- Passes weld return current from a turning spindle to fixed contacts: 200 A continuous, 350 A briefly.
- Spindle seat: stainless steel, ground to 56.08 mm, bored 38 mm. Nothing may work loose or add resistance there.
- Two copper shoes, hollowed to a 50 mm radius and 24 mm wide, stand with centres 32 mm apart. Each presses with 69 N in graphite grease.
- A 6 mm steel flag with a 56 mm bore screws to the rear end by three M4 on a 70 mm circle.
- A 12 mm inductive sensor looks at the flag's middle from a 51.5 mm radius. It must not see the ring; keep 5 mm to its side.
- Speed up to 20 rpm.
- Free length on the shaft: 145 mm.
- One per machine, 10 a year.

Bronze conducts, and it runs well against copper in grease. At 20 rpm the 100 mm track moves at only 0.1 m/s.

The two shoes span 56 mm, so the track is 62 mm long. A hub of 80 mm diameter continues for 10 mm and carries the flag. The flag's middle then lies 13 mm past the track, and the sensor's edge clears the track by 7 mm.

A keyed or clamped ring would touch the shaft in places only. This one is bored to 56.00 mm and shrunk on 0.08 mm tight, which gives about 40 MPa over the seat. Heated to 200 °C it grows by 18e-6 x 180 x 56 = 0.18 mm, enough to slip on.

It is turned from cast hollow bar in two set-ups. The M4 threads, 12 mm deep, are drilled in a jig, and the surface stays bare.

CAD program (CadQuery, mm):

```python
"""Ground ring."""

import math
import cadquery as cq

PITCH = {3: 0.5, 4: 0.7, 5: 0.8, 6: 1, 8: 1.25, 10: 1.5}  # ISO coarse threads
LEAD = 0.5  # lead-in chamfer


def polar(r, angle):
    return (r * math.cos(math.radians(angle)), r * math.sin(math.radians(angle)))


def ring_of(circle, count, first=0):
    return [polar(circle / 2, first + 360 * k / count) for k in range(count)]


RING_SEAT = 56
RING_D = 100
RING_W = 62
RING_HUB = 80
RING_L = 72
FLAG_HOLES = ring_of(70, 3, 60)
FLAG_DEEP = 12


def tapped(work, points, m, deep):
    """A blind thread, drilled three pitches deeper."""
    pitch = PITCH[m]
    return (
        work.pushPoints(points).hole(m, deep)
        .pushPoints(points).hole(core(m, pitch), deep + 3 * pitch)
    )


def core(m, pitch):
    return {8: 6.8}.get(m, round(m - pitch, 2))


ring = (
    cq.Workplane("XY")
    .circle(RING_D / 2)
    .extrude(RING_W)
    .edges("%CIRCLE")
    .chamfer(1)
    .faces(">Z")
    .workplane()
    .circle(RING_HUB / 2)
    .extrude(RING_L - RING_W)
    .faces(">Z")
    .edges()
    .chamfer(LEAD)
    .faces(">Z")
    .workplane()
    .hole(RING_SEAT)
    .edges(cq.selectors.RadiusNthSelector(0))
    .chamfer(LEAD)
)

result = tapped(ring.faces(">Z").workplane(origin=(0, 0, RING_L)), FLAG_HOLES, 4, FLAG_DEEP)
```
